- Last shaft of a gripper's drive: it takes torque from a gear wheel and moves two racks in opposite directions.
- Heights are from the floor of a chamber, 14.5 mm in diameter, closed below and open at the top; the racks pass through its sides.
- Racks: module 0.8, 20°, on opposite sides, reference lines 5.84 mm from the axis, from 0.2 to 5.2 mm.
- Lip seal for a 9 mm shaft: 6.5 to 9.5 mm.
- Lower bearing, bore 8: 10.5 to 16.5 mm.
- Gear wheel, bore 7, with a 2 × 2 × 8 key: 16.5 to 26.5 mm.
- Upper bearing, bore 5, inner ring 7.6 outside: 36.5 to 40.5 mm.
- Sensor gear with a 5.05 mm blind bore: sits on the shaft's end, 43 to 46 mm.
- Peak torque 4.4 N m; about 1.5 turns each way, greased.
- 40 a year.

Everything must go on from the top, because the chamber is closed below. The diameters therefore only step down: pinion, 9, 8, 7, 6.4 and 5 mm.

The 9 mm step ends in a shoulder 0.5 mm high, and a square edge there can cut the seal's lip on its way down. This edge therefore has a polished radius of 0.1 mm; a larger lead-in would take the shoulder from the lower bearing. The seal goes on over a thin sleeve with a tapered nose, 8 mm inside and 9 mm outside, that stands on the shoulder.

The pinion is cut in one piece with the shaft. Fourteen teeth with a profile shift of 0.3 put the rack line at 0.8 × 7.3 = 5.84 mm. The tip diameter is 13.28 mm, which passes the 14.5 mm chamber. The root is 9.68 mm, so the hob runs out over the 9 mm seal track.

Each rack takes half of 4.4 / 0.0056, about 400 N. On 4.7 mm of shared face that is roughly 300 MPa at the tooth root. This calls for 16MnCr5 with hardened teeth. The shaft is turned, hobbed, hardened, then ground at the seal, bearings and wheel. The seal's edge is rounded and polished last, since grinding would sharpen it again.

Under the keyseat a 5.8 mm core remains, at about 115 MPa in torsion. The bearing seats are 0.02 mm under size for bonding, so no press force passes through the balls.

CAD program (CadQuery, mm):

```python
"""Output shaft. Its origin lies on the pinion's lower face, 0.5 mm above the chamber's floor; Z points up."""

import math
import cadquery as cq

LEAD = 0.3  # lead-in chamfer of seats and shaft ends
SLIP = 0.02
SEAL_ID = 9
SEAL_EDGE = 0.1  # radius of the edge that the seal's lip comes down over, polished after grinding
RACK_T = 5
PRESSURE_ANGLE, BACKLASH = 20, 0.06
RACK_PINION = (0.8, 14, 0.3)
OUTPUT_SHAFT = [(RACK_PINION, RACK_T), (SEAL_ID, 5), (8, 6, -SLIP), (7, 10, -SLIP), (6.4, 10), (5, 9.5, -SLIP)]
WHEEL_SEAT = 3  # the step of a shaft that takes its wheel
KEY_W = 2
KEY_SUNK = 1.2
LONG_KEY = 8
CENTRE_D = 2


def tan(degrees):
    return math.tan(math.radians(degrees))


def tip_diameter(gear):
    return gear[0] * (gear[1] + 2 + 2 * gear[2])


def gear_outline(gear):
    """Involute teeth, one of them on +X."""
    module, teeth, shift = gear
    alpha, pitch_r = math.radians(PRESSURE_ANGLE), module * teeth / 2
    base, tip = pitch_r * math.cos(alpha), tip_diameter(gear) / 2
    root = tip - 2.25 * module
    involute = lambda a: math.tan(a) - a
    at_base = (module * (math.pi / 2 + 2 * shift * math.tan(alpha)) - BACKLASH) / (2 * pitch_r) + involute(alpha)
    half = lambda r: at_base - involute(math.acos(min(base / r, 1)))
    point = lambda r, a: (r * math.cos(a), r * math.sin(a))
    middle, step = (2 * base + tip) / 3, math.tau / teeth
    sketch = cq.Workplane("XY").moveTo(*point(root, -at_base))
    for a in (k * step for k in range(teeth)):
        sketch = (
            sketch.lineTo(*point(base, a - at_base))
            .threePointArc(point(middle, a - half(middle)), point(tip, a - half(tip)))
            .threePointArc(point(tip, a), point(tip, a + half(tip)))
            .threePointArc(point(middle, a + half(middle)), point(base, a + at_base))
            .lineTo(*point(root, a + at_base))
            .threePointArc(point(root, a + step / 2), point(root, a + step - at_base))
        )
    return sketch.close()


def shaft_steps(steps):
    """(diameter, from, to) of each step."""
    out, z = [], 0
    for size, length, *fit in steps:
        out.append((tip_diameter(size) if isinstance(size, tuple) else size + sum(fit), z, z + length))
        z += length
    return out


def shaft_profile(steps):
    """Corners (radius, z) of the shaft, with a lead-in at each step that is given an over- or undersize; the seal's step has none, as its edge is rounded below."""
    corners, rows = [], shaft_steps(steps)
    for step, (d, z0, z1), above in zip(steps, rows, [*rows[1:], (0,)]):
        r, fitted, drop = d / 2, len(step) > 2, (d - above[0]) / 2
        lead = drop if drop < LEAD + 0.2 else LEAD  # a low shoulder is all chamfer
        corners += [(r - LEAD, z0), (r, z0 + LEAD)] if fitted and z0 == 0 else [(r, z0)]
        corners += [(r, z1 - lead), (r - lead, z1)] if fitted and z0 > 0 else [(r, z1)]
    return list(dict.fromkeys((round(r, 4), z) for r, z in corners))


def key_middle(steps):
    _, z0, z1 = shaft_steps(steps)[WHEEL_SEAT]
    return (z0 + z1 - LEAD) / 2


steps = OUTPUT_SHAFT
length = shaft_steps(steps)[-1][2]
profile = shaft_profile(steps)[2:]  # above the pinion

shaft = (
    cq.Workplane("XZ")
    .polyline([(0, RACK_T), *profile, (CENTRE_D / 2, length), (0, length - CENTRE_D / 2 / tan(30))])
    .close()
    .revolve(360, (0, 0), (0, 1))
)
# the upper edge of the seal's step, the widest one
shaft = shaft.edges("%CIRCLE").edges(cq.selectors.RadiusNthSelector(-1)).edges(">Z").fillet(SEAL_EDGE)

pinion = gear_outline(RACK_PINION).extrude(RACK_T)

keyway = (
    cq.Workplane("YZ", origin=(steps[WHEEL_SEAT][0] / 2 - KEY_SUNK, 0, key_middle(steps)))
    .slot2D(LONG_KEY, KEY_W, 90)
    .extrude(KEY_W)
)

result = pinion.union(shaft).cut(keyway)
```
